Behind the flap of a photon-counting microplate reader, a liner must keep room light out of the drawer's passage. It is bonded into the flap's outer shell and hinges it. Datum: x from the middle, y up from the bench, z forward from the case seam; mm.

- Passage: x ±74.3, y 60.7 to 92.3, mouth at z 17. Round it lies a foam ring, 3.4 wide and 2 thick, to be squeezed to 1.3.
- Pads with magnets at x ±81.3, y 92, tops at z 18.3. Matching 5 x 3 magnets go in the liner, and one more at (81.3, 76) for a switch.
- Shell: rear edge at z 20.5, x ±86.5, y 48.5 to 99, walls 2.5. Its face is part of the case's bowed front, which peaks at x 0, y 184, z 40, with radii of 640 across and 1300 upward.
- Hinge: fixed 2.5 mm rod at y 53, z 25, ending at x ±31, in a bar that fills x ±27.5 up to y 57.
- The drawer pushes the flap open.
- 30 N on the open flap's end makes the rod press on the liner with 167 N, toward the shell's face.
- 1,000 a year.

Foam alone would leave a straight path for light wherever it fails to touch. So a step on the liner's back enters the passage by 1 mm, and light has to turn a corner as well. The step's sides slope at 10° to let it swing in about the hinge. The liner's back stops on the pads at z 18.3, which squeezes the foam by a third.

It is moulded in black PC-ABS. The plate is 2.2 mm thick, and the step is hollow with a 2 mm floor, to keep the walls even. The magnets sit in shallow pockets with 1 mm of plastic behind them, so they come close to their partners but stay covered.

The middle is cut away over 56 mm for the hinge bar, with a lug 3 mm wide at each side. The lugs reach forward to the shell. The rod's 84 N on each presses with 84 / (3 x 2.5) = 11 MPa and pushes the lug onto the shell, not off the plate. Ribs above the lugs join liner and shell into one box.

The model, in OpenSCAD:

```openscad
/* Door liner. */

$fn = 96;
eps = 0.01;

GLUE = 0.1;
BOTTOM = 18;
TOP = 350;
MID = (BOTTOM + TOP) / 2;
BULGE = 40;
BOW_ACROSS = 640;
BOW_UP = 1300;
WALL = 2.5;
DRAFT = 1;
RECESS_Z = 17;
DOOR_W = 173;
DOOR_R = 18;
FLAP_YS = [48.5, 99];
FLAP_Z = 20.5;
FLAP_AXIS = [53, 25];
RIB_T = 1.8;
FOAM_GAP = 1.3;
LINER_Z = RECESS_Z + FOAM_GAP;
STEP_Z = RECESS_Z - 1;
DOOR_MAGNET = [5, 3];
MAGNET_SKIN = 1;
CATCHES = [[-81.3, 92], [81.3, 92]];  // each pair pulls 1.9 N
DOOR_SWITCH = [81.3, 76];
SLOT_W = 148;  // the drawer's way out
SLOT_ZS = [61, 92];
SLOT_R = 4;
STEP_DRAFT = 10;
ROD_D = 2.5;
KNUCKLE_YS = [50, 57];
LUG_XS = [28, 31];

function span(size, middle = 0) = [middle - size / 2, middle + size / 2];

module block(xs, ys, zs) {
    translate([xs[0], ys[0], zs[0]])
        cube([xs[1] - xs[0], ys[1] - ys[0], zs[1] - zs[0]]);
}

// A block that narrows on its way up from z0 to z1.
module drafted_block(xs, ys, z0, z1, draft) {
    w = xs[1] - xs[0];
    l = ys[1] - ys[0];
    d = 2 * (z1 - z0) * tan(draft);
    translate([(xs[0] + xs[1]) / 2, (ys[0] + ys[1]) / 2, z0])
        linear_extrude(z1 - z0, scale = [(w - d) / w, (l - d) / l])
            square([w, l], center = true);
}

// All that lies behind the front's doubly curved face, or inset behind it,
// where the lugs and ribs meet it.
module bow(inset = 0) {
    width = 2 * LUG_XS[1] + 8;
    translate([0, MID, BULGE - BOW_UP])
        rotate([0, -90, 180])
            rotate_extrude(angle = 8, $fn = 1440)
                intersection() {
                    translate([BOW_UP - BOW_ACROSS, 0])
                        circle(BOW_ACROSS - inset);
                    translate([BOW_UP - BULGE, -width / 2])
                        square([75, width]);
                }
}

// The slot's outline, inset at z1 and narrowing down to z0.
module slot_plug(inset, z0, z1) {
    r = max(SLOT_R - inset, 1);
    slope = tan(STEP_DRAFT);
    hull()
        for (x = [-SLOT_W / 2 + inset + r, SLOT_W / 2 - inset - r],
             y = [SLOT_ZS[0] + inset + r, SLOT_ZS[1] - inset - r])
            translate([x, y, z0])
                cylinder(h = z1 - z0 + eps, r1 = r - (z1 - z0) * slope, r2 = r + eps * slope);
}

module plate_door(inset = 0) {
    low_r = DOOR_R - inset;
    high_r = 2.5 - inset;
    hull()
        for (side = [-1, 1]) {
            translate([side * (DOOR_W / 2 - inset - low_r), FLAP_YS[0] + inset + low_r])
                circle(low_r);
            translate([side * (DOOR_W / 2 - inset - high_r), FLAP_YS[1] - inset - high_r])
                circle(high_r);
        }
}

module plate() {
    translate([0, 0, LINER_Z])
        linear_extrude(FLAP_Z - LINER_Z)
            difference() {
                plate_door(0.3);
                translate([-DOOR_W / 2, 0])
                    square([DOOR_W, FLAP_AXIS[0]]);
                translate([-LUG_XS[0], 0])
                    square([2 * LUG_XS[0], KNUCKLE_YS[1] + 0.5]);
            }
}

// Lugs and ribs bear on the door's shell, and make one box with it.
module lugs_and_ribs() {
    intersection() {
        for (side = [-1, 1]) {
            x = side * (LUG_XS[0] + LUG_XS[1]) / 2;
            drafted_block(span(LUG_XS[1] - LUG_XS[0], x), KNUCKLE_YS,
                          FLAP_Z, BULGE + 2, DRAFT / 2);
            drafted_block(span(RIB_T, x), [KNUCKLE_YS[1] - 1, FLAP_YS[1] - 2 * WALL],
                          FLAP_Z, BULGE + 2, DRAFT / 2);
        }
        bow(WALL + GLUE / 2);
    }
}

difference() {
    union() {
        difference() {
            union() {
                plate();
                slot_plug(1, STEP_Z, LINER_Z);  // the step that enters the slot
            }
            slot_plug(3, STEP_Z + 2, FLAP_Z);
        }
        lugs_and_ribs();
        for (side = [-1, 1]) {
            block(span(RIB_T, side * (LUG_XS[0] + LUG_XS[1]) / 2),
                  [SLOT_ZS[0] + 2.5, SLOT_ZS[1] - 2.5], [STEP_Z + 1, FLAP_Z]);
            block(span(1.5, side * (DOOR_W / 2 - WALL - 0.95)),
                  [80, 88], [FLAP_Z - eps, FLAP_Z + 2]);  // locates the door
        }
    }

    // magnets
    for (p = concat(CATCHES, [DOOR_SWITCH]))
        translate([p[0], p[1], LINER_Z + MAGNET_SKIN])
            cylinder(h = FLAP_Z - LINER_Z - MAGNET_SKIN + eps, d = DOOR_MAGNET[0] + GLUE);

    // hinge rod
    translate([-DOOR_W / 2, FLAP_AXIS[0], FLAP_AXIS[1]])
        rotate([0, 90, 0])
            cylinder(h = DOOR_W, d = ROD_D + 0.1);
}
```
